Two bars, front and rear, join a drone's legs and carry the rails under its batteries and towed load. One part should serve both places: 200 a year. Datum: the bar's middle; x along it.

- Legs: axes at x = ±155.4. A clamp on each has an 18 mm socket for the bar, with its floor 12.8 from the leg's axis, and an M3 screw at x = ±135.4, tilted 20 degrees from horizontal, with its outer end up.
- Rail saddles, on the inner side: 18 mm cradle, M3 threads at x = ±60 and ±100, screws horizontal from the outer side.
- Camera bracket, on top of the front bar: M3 screws at x = ±8, vertical, nuts below.
- Load: 115 N down at each rail, x = ±80, when the line snags.
- Light; outdoors.

An 18 x 1 mm tube in 6061-T6, sawn to 284 mm, fills the leg clamps' sockets and stops 0.6 mm short of their floors.

Between the rails the moment is 115 N x 75 mm = 8.6 N m. The saddle screws pass horizontally, so their holes lie where bending stress is least. The bracket's holes are in the top and bottom, which makes that the weakest section: its modulus drops from 215 to about 147 mm³, and the stress is 59 MPa. The alloy has ample margin.

A tightened screw would flatten a 1 mm wall. So at saddles and bracket the hole is opened to 5.1 mm on one side and takes a 5 mm spacer, which stands on the far wall and carries the screw's pull. The far holes are 3.4 mm. The rear bar simply leaves its two bracket holes unused.

The model, in FreeCAD:

```python
"""Crossbar."""

import math
import FreeCAD as App
import Part
from FreeCAD import Vector

ARM_Z = 466
CLEAR = {2.5: 2.9, 3: 3.4, 4: 4.5, 6: 6.6}
LEG_D = 18
LEG_WALL = 1
COLLAR_X = 200
LCOLLAR_FOOT = -29
LEG_X = COLLAR_X * math.cos(math.radians(45))
SOCKET_PITCH = 22
SOCKET_FLOOR = 4
SOCKET_Z = ARM_Z + LCOLLAR_FOOT
KNEE_Z = 355
SKID_X = 235
SKID_Z = 21
TOE_Y = 274
CROSS_Z, CROSS_GAP = 305, 13
TEE_SCREW_X = 20
RAIL_X = 80
SADDLE_SCREW_X = 20
CRUSH_HOLE = 5.1
BRACKET_SCREW_X = 8
LEG_TOP = Vector(LEG_X, -LEG_X - SOCKET_PITCH / 2, SOCKET_Z - SOCKET_FLOOR)
LEG_KNEE = Vector(LEG_TOP.x, LEG_TOP.y, KNEE_Z)
LEG_TOE = Vector(SKID_X, -TOE_Y, SKID_Z)
LEG_WAY = (LEG_TOE - LEG_KNEE).normalize()
TEE_AT = LEG_KNEE + LEG_WAY * ((CROSS_Z - KNEE_Z) / LEG_WAY.z)
TEE_WAY = Vector(0, -LEG_WAY.z, LEG_WAY.y).normalize()
CROSS_HALF = round(TEE_AT.x - CROSS_GAP)
SADDLE_HOLES = [(side * RAIL_X + k * SADDLE_SCREW_X, Vector(0, -1, 0)) for side in (-1, 1) for k in (-1, 1)]
BRACKET_HOLES = [(side * BRACKET_SCREW_X, Vector(0, 0, -1)) for side in (-1, 1)]
CROSS_HOLES = [(side * (TEE_AT.x - TEE_SCREW_X), TEE_WAY) for side in (-1, 1)] + SADDLE_HOLES + BRACKET_HOLES

start, along = Vector(-CROSS_HALF, 0, 0), Vector(1, 0, 0)
part = Part.makeCylinder(LEG_D / 2, 2 * CROSS_HALF, start, along)
part = part.cut(Part.makeCylinder(LEG_D / 2 - LEG_WALL, 2 * CROSS_HALF, start, along))
for x, way in CROSS_HOLES:
    part = part.cut(Part.makeCylinder(CLEAR[3] / 2, 2 * LEG_D, Vector(x, 0, 0) - way * LEG_D, way))
for x, way in SADDLE_HOLES + BRACKET_HOLES:
    part = part.cut(Part.makeCylinder(CRUSH_HOLE / 2, LEG_D, Vector(x, 0, 0), way))

result = part
Part.show(result)
```
